A vacuum gripper for doors has two long rails, each with a sprung suction stem near both ends. Please design the rail. Datum is its middle; y runs along it.

- Stems: upright, at y = ±690 mm. Each slides in a bronze bush, 25 mm outside, which is pressed in from below and guides over 60 mm.
- Cross beams: 60 mm square, flush with the rail above and below. They butt against its inner side at y = ±100 and ±560 mm, and have an M8 thread in the middle of each end.
- The two inner beams carry the whole frame.

Each stem pulls down with up to 1,100 N. Corner angles and hose fixings should go on without new holes. Every kilogram counts against the arm's payload. Number needed: 600 a year.

Slotted 60 x 60 mm profile in 6063-T6 is light, level with the beams, and takes slot nuts anywhere. It is sawn to 1,540 mm, so 80 mm remain beyond each stem.

The rail hangs from the inner beams, so each end is a cantilever of 590 mm. The section has an I of about 41 cm⁴; 1,100 N then gives 649,000 / 13,700 = 47 MPa and, with the rail's bend between the inner beams, a sag of about 4 mm. The weight of a door asks far less.

The bush seats are reamed to 25 mm through the full 60 mm, in a jig, because both stems must slide parallel.

Each beam is held by an M8 screw along its axis. Its head must bear near the beam, not on the far wall, which would crush. A 15 mm counterbore therefore goes in from outside, 52.5 mm deep, and leaves the slot's 4.5 mm lips and room for a 3 mm steel plate, which spreads the pull.

CAD program (CadQuery, mm):

```python
"""Frame rail."""

import cadquery as cq

CORE = {3: 2.5, 4: 3.3, 5: 4.2, 6: 5, 8: 6.8, 10: 8.5, 12: 10.2, 16: 14, 20: 17.5}
CLEAR = {3: 3.4, 4: 4.5, 5: 5.5, 6: 6.6, 8: 9, 10: 11, 12: 13.5, 16: 17.5, 20: 22}
COUNTERBORE = {5: 10, 6: 11, 8: 15, 10: 18, 12: 20, 16: 26, 20: 40}

PROFILE, PROFILE_WALL, PROFILE_CORE = 60, 2.5, 18
SLOT, SLOT_LIP, SLOT_ROOM, SLOT_DEEP = 8, 4.5, 16, 12.2  # for slot nuts of size 8
FRAME_L = 1540
BEAMS_Y = (-560, -100, 100, 560)
STEM_Y = 690
BUSH_D = 25
CONNECTOR = (32, 15.6, 3)  # the steel plate in a rail's slot, which spreads a beam screw's pull over the lips


def quarters(points):
    """The points, and their copies a quarter, a half and three quarters of a turn on."""
    return [[(x * c - y * s, x * s + y * c) for x, y in points] for c, s in ((1, 0), (0, 1), (-1, 0), (0, -1))]


def profile_outlines():
    """The outside with its four slots, and the four chambers."""
    h, w = PROFILE / 2, PROFILE_WALL
    slot = [(h, 1.5 - h), (h, -SLOT / 2), (h - SLOT_LIP, -SLOT / 2), (h - SLOT_LIP, -SLOT_ROOM / 2), (h - SLOT_DEEP, -SLOT_ROOM / 2)]
    side = slot + [(x, -y) for x, y in reversed(slot)]
    room = [(PROFILE_CORE / 2, 1.5), (h - SLOT_DEEP - w, 1.5), (h - SLOT_DEEP - w, SLOT_ROOM / 2 + w), (h - w, SLOT_ROOM / 2 + w), (h - w, h - w - 1)]
    chamber = [(PROFILE_CORE / 2, 4), *room, *[(y, x) for x, y in reversed(room)], (4, PROFILE_CORE / 2)]
    return [point for part in quarters(side) for point in part], quarters(chamber)


def profile_section():
    outside, chambers = profile_outlines()
    section = cq.Workplane("XZ").polyline(outside).close()
    for chamber in chambers:
        section = section.polyline(chamber).close()
    return section.moveTo(0, 0).circle(CORE[8] / 2)


def make_frame_rail():
    return (
        profile_section()
        .extrude(FRAME_L / 2, both=True)
        # bush seats
        .copyWorkplane(cq.Workplane("XY", origin=(0, 0, PROFILE / 2)))
        .pushPoints([(0, -STEM_Y), (0, STEM_Y)])
        .hole(BUSH_D)
        # beam screws
        .copyWorkplane(cq.Workplane("YZ", origin=(PROFILE / 2, 0, 0)))
        .pushPoints([(y, 0) for y in BEAMS_Y])
        .cboreHole(CLEAR[8], COUNTERBORE[8], PROFILE - SLOT_LIP - CONNECTOR[2])
    )


result = make_frame_rail()
```
